Melt pressure drives an extruder's screw upward with about 7 kN, and this part passes that force from the screw shaft's bearing to the hopper's lid, while carrying the 13 kg gearmotor that turns the shaft with up to 140 N·m. With the lid's machined seat (Ø104 with a Ø70 bore, 9 mm thick) as datum, the 30206 taper roller bearing (62 outside, 17.25 wide) has its upper face 2 mm below; a 40 × 62 × 7 seal beneath it keeps granules out, the shaft above is Ø30 at most, and the gearbox's face is 38.5 mm above, with a Ø70 spigot 2.5 mm long and four blind M8 threads on Ø85. Build rate: 20 a year.

Bearing, lid and gearbox have to share one axis, so I turn all their seats in a single piece of C45. It is a lantern: two Ø102 flanges, 7 mm thick, joined by a Ø56 waist.

The bearing sits inside the pilot that enters the lid, which uses height that is there anyway. A 4 mm shoulder above it carries the 7 kN at about 10 MPa. The seal is pressed into the same Ø61.97 bore below.

Four M8 screws on Ø85 hold the lower flange to the lid, and four bolts from below hold the gearbox, turned by 45°. The 24.5 mm between the flanges just admits an M8 × 16 cap screw, 24 mm long with its head. Holes in the upper flange lie over these screws, so a key reaches them before the gearbox goes on. A 3 mm deep Ø70 recess centres the gearbox.

CAD program (CadQuery, mm):

```python
"""Thrust housing. The lid's machined seat lies at z = 117, and z points up to the gearbox."""

import cadquery as cq

CLEAR = {3: 3.4, 4: 4.5, 5: 5.5, 6: 6.6, 8: 9, 10: 11, 12: 13.5, 16: 17.5, 20: 22}
EDGE = 0.5
SLIP = 0.04
PRESS = 0.03
B30206 = (30, 62, 17.25, 16, 14)
FEED_SEAL = (40, 62, 7)
HOPPER_TOP = 118
BARREL_FLANGE = (102, 20)
THRUST_PILOT, SPOT_FACE = 70, (104, 1)  # barrel and thrust housing sit in seats that are faced and bored in line after the hopper is welded
WORM_UP = 198
WORM_FACE, WORM_SPIGOT, WORM_SCREWS = 42.5, (70, 2.5), (85, 4, 45)  # output face of a size 050 worm gearbox: spigot 70 h8, four blind M8 on 85
THRUST_TOP = WORM_UP - WORM_FACE
THRUST_SEAT = 115
THRUST_WAIST = 56
THRUST_FLANGE = 7
THRUST_SCREWS = (85, 4, 0)  # circle, count, first angle

FEED_CONE = THRUST_SEAT - B30206[2]
THRUST_LOW, THRUST_FOOT = int(FEED_CONE) - FEED_SEAL[2] - 1, HOPPER_TOP - SPOT_FACE[1]

# radii and levels of the turned profile
pilot = (THRUST_PILOT - SLIP) / 2
flange = BARREL_FLANGE[0] / 2
waist = THRUST_WAIST / 2
seat = (B30206[1] - PRESS) / 2
relief = 54 / 2
bore = 42 / 2
spigot = WORM_SPIGOT[0] / 2
lower_top = THRUST_FOOT + THRUST_FLANGE
upper_foot = THRUST_TOP - THRUST_FLANGE
relief_top = THRUST_SEAT + 2
spigot_floor = THRUST_TOP - WORM_SPIGOT[1] - 0.5

# each square outer corner is chamfered
profile = [
    # outside, upwards
    (pilot - EDGE, THRUST_LOW),
    (pilot, THRUST_LOW + EDGE),
    (pilot, THRUST_FOOT),
    (flange - EDGE, THRUST_FOOT),
    (flange, THRUST_FOOT + EDGE),
    (flange, lower_top - EDGE),
    (flange - EDGE, lower_top),
    (waist, lower_top),
    (waist, upper_foot),
    (flange - EDGE, upper_foot),
    (flange, upper_foot + EDGE),
    (flange, THRUST_TOP - EDGE),
    (flange - EDGE, THRUST_TOP),
    # bore, downwards
    (spigot + EDGE, THRUST_TOP),
    (spigot, THRUST_TOP - EDGE),
    (spigot, spigot_floor),
    (bore + EDGE, spigot_floor),
    (bore, spigot_floor - EDGE),
    (bore, relief_top + EDGE),
    (bore + EDGE, relief_top),
    (relief, relief_top),
    (relief, THRUST_SEAT + EDGE),
    (relief + EDGE, THRUST_SEAT),
    (seat, THRUST_SEAT),
    (seat, THRUST_LOW + EDGE),
    (seat + EDGE, THRUST_LOW),
]


def drilled(body, screws, depth=None):
    """Clearance holes for M8 on a bolt circle, drilled from the top face."""
    circle, count, first = screws
    return (
        body.faces(">Z")
        .workplane(origin=(0, 0, THRUST_TOP))
        .polarArray(circle / 2, first, 360, count)
        .hole(CLEAR[8], depth)
    )


housing = cq.Workplane("XZ").polyline(profile).close().revolve(360, (0, 0, 0), (0, 1, 0))
housing = drilled(housing, THRUST_SCREWS)
housing = drilled(housing, WORM_SCREWS, THRUST_FLANGE)

result = housing
```
